At the back of a spraying drone, the tank rests on a load cell and must not lift off it when the machine bounces. This part ties the two together. Take as datum the midpoint between two M4 screws, 12 mm apart side by side, on an upright plane that faces rearward. The tank's own screw has an 8 mm shoulder, 12 mm long, and sits 35.3 mm higher and 14.7 mm further back. The face around it, that of a 5 mm rubber washer on the tank, looks rearward and 35.5° downward. The tank shifts slightly on this screw as it warms. A bounce can pull with 75 N in any direction, and spray and wash water reach the part. One goes into each of 2,000 drones a year.

Two flat faces at an angle ask for one strip with one bend. I laser-cut it from 3 mm 5052-H32, which takes a bend of 3 mm inside radius, and bend it by 35.5° so that it lies flat on the face around the tank's screw.

The strip is 26 mm wide, enough for the two 4.5 mm screw holes side by side. Those holes are the weakest place: 75 N × 38 mm = 2.9 N m on the remaining 17 × 3 mm gives about 112 MPa, against a yield near 190 MPa.

The tank's screw passes through a 9 mm hole. Half a millimetre all round lets its shoulder slide through. Warmth and the tolerance of a moulded tank are taken up mainly along the screw, where the 12 mm shoulder leaves 4 mm beyond the 5 mm washer and the 3 mm strip; across it there is only the half millimetre. Corners are rounded to 6 mm, since hands and hoses pass close by.

The model, in CadQuery:

```python
"""Heel strap. Y points up and z rearward; the midpoint between the two M4 screws lies at (0, 13, 0)."""

from math import atan2, cos, degrees, sin, tan
import cadquery as cq

FRAME_HALF = 150
REAR_Y, REAR_Z = -245, 280
BEAM_H = 40
TANK_HALF = 178
TANK_BAND = 4
CELL_H = 26
BOSS_T = 3
BUFFER_T = 5
SEAT_OUT = TANK_HALF - FRAME_HALF + BOSS_T + BUFFER_T
HEEL_Z = REAR_Z + BEAM_H / 2 + CELL_H
CHIN = (93, -325, 382)
HEEL = (104, -285, HEEL_Z)
STRAP_T, STRAP_W, STRAP_LOW, STRAP_PITCH, STRAP_HOLE = 3, 26, 13, 12, 9
HEEL_BOSS, HEEL_SPACER = 36, 20  # up the slope from the heel; behind the rear load cell
CLEAR = {3: 3.4, 4: 4.5, 5: 5.5, 6: 6.6, 8: 8.2}


def heel_eye():
    """The strap's angle, and the y and z of the tank's screw on the strap's inner face."""
    angle = atan2(HEEL[1] - CHIN[1], CHIN[2] - HEEL[2])
    heel_y = HEEL[2] - REAR_Z - BEAM_H / 2
    heel_z = REAR_Y - SEAT_OUT - HEEL_SPACER - HEEL[1]
    out = TANK_BAND + BOSS_T + BUFFER_T
    return (
        angle,
        heel_y + HEEL_BOSS * cos(angle) - out * sin(angle),
        heel_z + HEEL_BOSS * sin(angle) + out * cos(angle),
    )


def heel_bend(angle, eye_y, eye_z):
    """The height at which the heel strap's bend starts, and the way from the bend's end to the tank's screw."""
    leg, setback = eye_z / sin(angle), 2 * STRAP_T * tan(angle / 2)
    return eye_y - leg * cos(angle) - setback, leg - setback


angle, eye_y, eye_z = heel_eye()
start, leg = heel_bend(angle, eye_y, eye_z)
bottom, top = STRAP_LOW - 9, leg + 11
bend_r = 2 * STRAP_T
slope = degrees(angle)

# the bent strip, seen from the side
part = (
    cq.Workplane("YZ")
    .moveTo(bottom, 0)
    .lineTo(start, 0)
    .tangentArcPoint((start + bend_r * sin(angle), bend_r * (1 - cos(angle))), relative=False)
    .polarLine(top, slope)
    .polarLine(STRAP_T, slope + 90)
    .polarLine(top, slope + 180)
    .tangentArcPoint((start, STRAP_T), relative=False)
    .lineTo(bottom, STRAP_T)
    .close()
    .extrude(STRAP_W / 2, both=True)
    .faces("<Y or >Y")
    .edges("not |X")
    .fillet(6)
)

# the two M4 screws, and the tank's screw
screws = (
    cq.Workplane("XY")
    .pushPoints([(-STRAP_PITCH / 2, STRAP_LOW), (STRAP_PITCH / 2, STRAP_LOW)])
    .circle(CLEAR[4] / 2)
    .extrude(STRAP_T)
)
eye = cq.Plane(origin=(0, eye_y, eye_z), xDir=(1, 0, 0), normal=(0, -sin(angle), cos(angle)))
tank_screw = cq.Workplane(eye).circle(STRAP_HOLE / 2).extrude(STRAP_T)

result = part.cut(screws).cut(tank_screw)
```
